- The moving diaphragm of a two-way ceiling speaker's woofer, working up to about 4 kHz.
- Datum: the front face of the frame's rim; depths run backward.
- Outer edge: a rubber surround is glued on the cone's front, level with the datum, between 47 and 50 mm radius.
- Inner edge: a coil former, 25.8 mm outside, starts 14.8 mm deep and is glued in.
- A tweeter stands still in the middle. Its holder is 18.2 mm in radius and its back is 3.8 mm deep.
- A rubber seal is glued to the cone's front between 18.7 and 22.5 mm radius.
- Travel: 3 mm each way.
- Temperature at the neck: about 75 °C at full power, an estimate.
- 30,000 pieces a year.

Low mass and stiffness matter most here. A straight-sided cone is stiffer than a flat or curved sheet of the same weight, so the wall runs at about 24° from the lip straight to the neck, with no flat between.

The skin is polypropylene, 0.35 mm thick, thermoformed and trimmed. At about 2.8 cm³ it weighs 2.5 g. Moisture does not soften it, but it glues poorly, so lip and neck need a primer. The warm neck is its weak place and has to be proved at full power.

A flat lip 3 mm wide gives the surround its land. At the neck the skin turns into a short collar, bore 25.9 mm, which slides over the former and holds the glue along about 2 mm. At full forward travel the cone still clears the tweeter's holder by more than 5 mm, which leaves room for the seal.

The model, in CadQuery:

```python
"""Cone.

z runs backward from the back face of the frame's rim, which lies 0.8 mm (BASKET_T) behind the datum; so depth = z + 0.8.
"""

import math

import cadquery as cq

BASKET_T = 0.8
FORMER_D = 25.8
CONE_T, CONE_R, CONE_LIP, NECK, COLLAR = 0.35, 50, 3, 14, 2.5
NECK_R = FORMER_D / 2 + 0.05

lip = CONE_T - BASKET_T
foot = (CONE_R - CONE_LIP, lip)
top = (NECK_R + CONE_T, NECK + CONE_T)

# wall thickness square to the slope, as steps in r and z
run, rise = foot[0] - top[0], top[1] - foot[1]
slope = math.hypot(run, rise)
dr, dz = CONE_T * rise / slope, CONE_T * run / slope

result = (
    cq.Workplane("XZ")
    .moveTo(CONE_R, lip)
    .lineTo(*foot)
    .lineTo(*top)
    .lineTo(NECK_R + CONE_T, NECK + COLLAR)
    .lineTo(NECK_R, NECK + COLLAR)
    .lineTo(NECK_R, NECK + CONE_T)
    .tangentArcPoint((top[0] - dr, top[1] - dz), relative=False)
    .lineTo(foot[0] - dr, foot[1] - dz)
    .tangentArcPoint((foot[0], lip - CONE_T), relative=False)
    .lineTo(CONE_R, lip - CONE_T)
    .close()
    .revolve(360, (0, 0, 0), (0, 1, 0))
)
```
